A pool robot's motor box is lowered into its hull, so each side wall has a slot, open at the top, for a drive's nose. Once the box is in, the slot above the nose must be closed, or the pump draws unfiltered water through it. Datum: the nose's axis.
- Nose: 21.5 mm across, fixed.
- Slot: 25 mm wide just above the axis, 27 mm at the wall's top, 43.6 mm up. The wall is 3 mm thick.
- A flange 2.5 mm thick at the wall's top reaches 6 mm out from the inner face, and is slotted too.
- The motor box's rim stands 10.7 mm inside the wall, 27 to 30 mm above the axis.
- Below it the drive's flange, 47 mm square about the axis, stands about 10.1 mm inside the wall at its upper edge, 23.5 mm above the axis.
- Fitted from above by hand, with no tools or loose parts.
- Suction pulls it inward. Chlorinated water. 40,000 a year, two per robot.

With no screws allowed, the plate holds on to the nose itself. Two legs reach round it, and their opening of 20.9 mm springs over the 21.5 mm nose as the plate is pushed down. ABS moulds cheaply in this flat shape, but it isn't very springy, and the legs are stout, 4.3 mm wide. With an opening of 20.1 mm each would have to give 0.7 mm over about 12 mm, which strains it by 1.5 × 4.3 × 0.7 / 12² = 3.1%, where ABS bears about 2% in a snap. At 20.9 mm each leg gives 0.3 mm over about 11 mm, a strain of 1.5 × 4.3 × 0.3 / 11² = 1.6%, and still catches under the nose.

A 2 mm flange laps the slot's edges on the inside of the wall. A tongue 2.7 mm thick fills the slot itself, with 0.2 mm a side, and widens upward as the slot does, so it drops in without jamming. At the top a lip of 5.9 mm fills the cut in the hull's flange.

Suction would tip the plate inward at its upper end. A rib on its back therefore reaches to within about 0.6 mm of the motor box's rim. The rib starts 24.5 mm above the axis, 1 mm above the drive's flange; from 20 mm, its foot would run up to 0.06 mm into that flange. Behind the tongue the flange is cut away, to keep the wall from becoming thick there. A cut-out over only the middle 13.9 mm would leave a strip about 6 mm wide on each side 4.7 mm thick, which would sink, and cool about three times as slowly as the tongue alone. The cut-out is therefore 21 mm wide at its foot and 22.5 mm at its top, and follows the curve of the nose, so that about 2 mm of flange is left behind the tongue's edge. Only at the root of each leg does a patch nearly 4 mm wide stay 4.7 mm thick, and it may sink a little.

CAD program (FreeCAD, mm):

```python
"""Gear plate. Closes the slot over a drive's nose, so that the pump draws no unfiltered water through it.

The origin is on the nose's axis, at the wall's inner face. Y is up, and Z points out through the wall.
"""

import math
import FreeCAD as App
import Part
from FreeCAD import Vector

WALL = 2.5
DRAFT = 1
LARGE_R = 80
MODULE = 2
RING_TEETH = 60
PINION_TEETH = 12
GEAR_CENTRES = MODULE * (RING_TEETH - PINION_TEETH) / 2
MOTOR_ANGLE = 135
MOTOR_Z = LARGE_R + GEAR_CENTRES * math.sin(math.radians(MOTOR_ANGLE))
HULL_WALL = 3
HULL_ROWS = [(20, -172, 212, 137), (92, -173.3, 213.3, 138.3), (96, -179, 214.5, 139.4), (104, -182, 215.5, 139.6), (120, -185.3, 220.5, 139.87), (157.5, -193, 222, 140.5)]
HULL_TOP = HULL_ROWS[-1][0]
NOSE_SLOT, NOSE_SLOT_FOOT, GEAR_PLATE_LIP = 25, 1.7, 5.9
BOX_Y = 115
FLANGE_W = 11.5
NOSE_D = 21.5


def tan(angle):
    return math.tan(math.radians(angle))


def polygon(points, z):
    corners = [Vector(x, y, z) for x, y in points]
    return Part.makePolygon(corners + corners[:1])


def prism(points, z0, z1):
    return Part.Face(polygon(points, z0)).extrude(Vector(0, 0, z1 - z0))


def rectangle(x0, x1, y0, y1, z):
    return polygon([(x0, y0), (x1, y0), (x1, y1), (x0, y1)], z)


def pad(x0, x1, y0, y1, z0, z1, draft=DRAFT):
    """A block, as given at z0, that narrows by its draft toward z1."""
    s = abs(z1 - z0) * tan(draft)
    return Part.makeLoft([rectangle(x0, x1, y0, y1, z0), rectangle(x0 + s, x1 - s, y0 + s, y1 - s, z1)], True, True)


def hull_side_y(z):
    """The inner face of the hull's upper side wall."""
    (z0, _, _, w0), (z1, _, _, w1) = HULL_ROWS[-2:]
    return w0 + (w1 - w0) * (z - z0 - 1) / (z1 - z0) - HULL_WALL


foot, top, bore, gap = NOSE_SLOT_FOOT + 0.3, HULL_TOP - MOTOR_Z, NOSE_D / 2 + 0.2, NOSE_D / 2 - 0.3
half = lambda y: NOSE_SLOT / 2 - 0.2 + (y - foot) / (top - foot)

# flange, whose legs snap round the nose
flange = prism([(-bore - 4, -9), (-bore - 0.3, -9), (-gap, -6.5), (-gap, 0), (gap, 0), (gap, -6.5), (bore + 0.3, -9), (bore + 4, -9), (bore + 5.5, top), (-bore - 5.5, top)], -2, 0)

# cut-out, which leaves 2 mm of flange behind the tongue's edge
cut_out = prism([(2 - half(9), 9), (half(9) - 2, 9), (half(top - 2) - 2, top - 2), (2 - half(top - 2), top - 2)], -2, 0)
cut_out = cut_out.cut(Part.makeCylinder(bore + 2, 2, Vector(0, 0, -2)))

# tongue in the slot
tongue = prism([(-half(foot), foot), (half(foot), foot), (half(top), top), (-half(top), top)], 0, HULL_WALL - 0.3)

lip = pad(-half(top - WALL), half(top - WALL), top - WALL, top - 0.1, 1, GEAR_PLATE_LIP)  # fills the gap in the hull's flange
back = pad(-1, 1, 24.5, top - 6, 1, BOX_Y + FLANGE_W + 0.1 - hull_side_y(MOTOR_Z))  # backs onto the motor box, above the drive's flange

# the bore's seam lies in the open gap between the legs
hole = Part.makeCylinder(bore, 20, Vector(0, 0, -10)).rotated(Vector(0, 0, 0), Vector(0, 0, 1), -90)

plate = flange.cut(cut_out).fuse(tongue).fuse(lip).fuse(back)
result = plate.cut(hole).removeSplitter()
Part.show(result)
```
